This piece cools a solid state relay and carries all its other pieces. A triac loses 15 W into its flat front face, which may reach 100 °C in still air at 40 °C. Relays stand upright at 25 mm pitch and may be 100 mm deep overall, and up to 82 mm of this piece's length is free.

Measure from the middle of the front face. The triac's tab covers 15.2 × 20.5 mm, and its M3 screw, on the centre line 5.8 mm towards the top end, enters 6.1 mm. Two more M3 screws, 7.1 mm to the right seen from the front and 34 mm either way along, enter 3.5 mm.

At the back, a steel foot slides in lengthwise. Its plate is 19.4 mm wide and 1 mm thick, with its front 61.7 mm behind the face, and flanges 17 mm wide overall hang from it. Two M3 screws, 30 mm above and 8 mm below the middle, enter 6 mm from the foot and earth this piece through it. A latch slides 64.85 mm behind the face. We need 200,000 a year.

With neighbours close on both sides, air can only rise lengthwise, so one constant section suits both the cooling and the volume. It is extruded in 6063-T6, anodised as a bar, sawn to 78 mm, skimmed under the triac, drilled and tapped. Tapped last, the threads stay bare, so that the foot's screws can earth it.

A central web carries five fins a side, 1.2 mm thick at 10 mm pitch. Their 34° droop gives 1.2 times the face of level fins. About 260 cm² line the air channels. Neighbours just as warm leave radiation little to do, and the rising air takes about 7.5 W/m²K. The rise is 15 / (0.026 × 7.5) = 77 K, to some 117 °C.

So the piece misses the 100 °C by 17 K, even before the drop along the web, and no cure lies within the brief. At a rise of 60 K it sheds only some 0.026 × 6.8 × 60 = 11 W. Even 82 mm long and as wide as the 25 mm pitch, it would shed only 0.031 × 6.7 × 60 = 12 W. Closer fins gain next to nothing, because their 7 mm gaps are already near the best for still air.

The lead engineer must therefore choose between more depth and less current before the piece is made. The first way makes it 40 mm deeper, with nine fins a side, and moves the foot and latch back as far. Then about 455 cm² at 6.6 W/m²K rises by 15 / (0.0455 × 6.6) = 50 K, to 90 °C. The drop along the web, 90 mm long and 290 mm² in section, adds about 15 × 0.09 / (3 × 200 × 0.00029) = 8 K, to 98 °C. That is close, so a milled sample must first be measured between warm neighbours.

The relay would then be 139 mm deep, 39 mm more than it may be.

The second way keeps this piece and the 100 mm, but rates the relay for 60% of its current. A triac's loss falls at least as fast as its current, so at most 9 W remain. The fins then rise by 9 / (0.026 × 6.6) = 52 K and the web adds 9 × 0.05 / (3 × 200 × 0.00029) = 3 K, to 95 °C. This too must first be measured between warm neighbours.

The platform is 3.8 mm thick. The triac's screw passes through it into the web, which is 4 mm thick there and leaves only 0.5 mm beside the thread. At the back the web spreads into a heel, which gives the foot's screws their depth of metal.

The groove is 19.8 × 1.3 mm for the foot's plate, and its 17.6 mm mouth lets the flanges through. The back face ends 0.15 mm short of the latch. Total width is 22.2 mm.

CAD program (FreeCAD, mm):

```python
"""Heatsink.

The middle of the front face lies at x = 0, y = 0, z = 69.5, and the back is toward z = 0.
The top end is at -y; seen from the front, the right side is at -x.
"""

from math import cos, radians, tan
import FreeCAD as App
import Part
from FreeCAD import Vector

SINK_L, SINK_W = 78, 22.2
SINK_Z, DECK_Z, DECK_T = 4.8, 69.5, 3.8  # underside, platform's top and thickness
WEB_LOW, WEB_HIGH = 3.4, 4
FINS, FIN_T, FIN_PITCH, FIN_DROOP, FIN_TIP_Z = 5, 1.2, 10, 34, 17
HEEL_Z, LEDGE_X, LEDGE_Z = 16.4, 9.5, 10.2
GROOVE_W, GROOVE_H, GROOVE_TOP, MOUTH_W = 19.8, 1.3, 7.8, 17.6
SINK_R = 0.4
M3 = 3
TAP_DEEP, TAP_DRILL, DRILL_DEEP = 7, 2.5, 8.5
PLAY = 0.1
FOOT_SCREW_Y = (-30, 8)
WELL_X = -7.1
WELL_Y = 34
TRIAC_SCREW_Y = -5.8
ENDS = (-1, 1)


def prism(points):
    """Extrude an (x, z) outline over the sink's length."""
    corners = [Vector(x, -SINK_L / 2, z) for x, z in points]
    return Part.Face(Part.makePolygon(corners + corners[:1])).extrude(Vector(0, SINK_L, 0))


def heatsink_body():
    droop, tip = tan(radians(FIN_DROOP)), SINK_W / 2
    fin_h = FIN_T / cos(radians(FIN_DROOP))
    half = prism([(0, GROOVE_TOP), (GROOVE_W / 2, GROOVE_TOP), (GROOVE_W / 2, GROOVE_TOP - GROOVE_H),
                  (MOUTH_W / 2, GROOVE_TOP - GROOVE_H), (MOUTH_W / 2, SINK_Z), (tip, SINK_Z), (tip, LEDGE_Z),
                  (LEDGE_X, LEDGE_Z), (LEDGE_X, HEEL_Z - (LEDGE_X - WEB_LOW / 2) * droop), (WEB_LOW / 2, HEEL_Z),
                  (WEB_HIGH / 2, DECK_Z - DECK_T), (tip, DECK_Z - DECK_T), (tip, DECK_Z), (0, DECK_Z)])
    fins = []
    for k in range(FINS):
        z = FIN_TIP_Z + k * FIN_PITCH
        fins.append(prism([(0, z + tip * droop), (0, z + tip * droop - fin_h), (tip, z - fin_h), (tip, z)]))
    half = half.multiFuse(fins).removeSplitter()
    body = half.fuse(half.mirror(Vector(0, 0, 0), Vector(1, 0, 0))).removeSplitter()

    edges = []
    for e in body.Edges:
        z = e.CenterOfMass.z
        lengthwise = abs(e.Length - SINK_L) < PLAY and e.BoundBox.YLength > SINK_L - PLAY
        if lengthwise and (GROOVE_TOP + PLAY < z < DECK_Z - PLAY or z < SINK_Z + PLAY):
            edges.append(e)
    return body.makeFillet(SINK_R, edges)


sink = heatsink_body()

down, up = Vector(0, 0, -1), Vector(0, 0, 1)
screws = [(Vector(WELL_X, end * WELL_Y, DECK_Z), down) for end in ENDS]
screws.append((Vector(0, TRIAC_SCREW_Y, DECK_Z), down))
screws += [(Vector(0, y, GROOVE_TOP), up) for y in FOOT_SCREW_Y]
for point, direction in screws:
    sink = sink.cut(Part.makeCylinder(M3 / 2, TAP_DEEP, point, direction))
    sink = sink.cut(Part.makeCylinder(TAP_DRILL / 2, DRILL_DEEP, point, direction))

result = sink
Part.show(result)
```
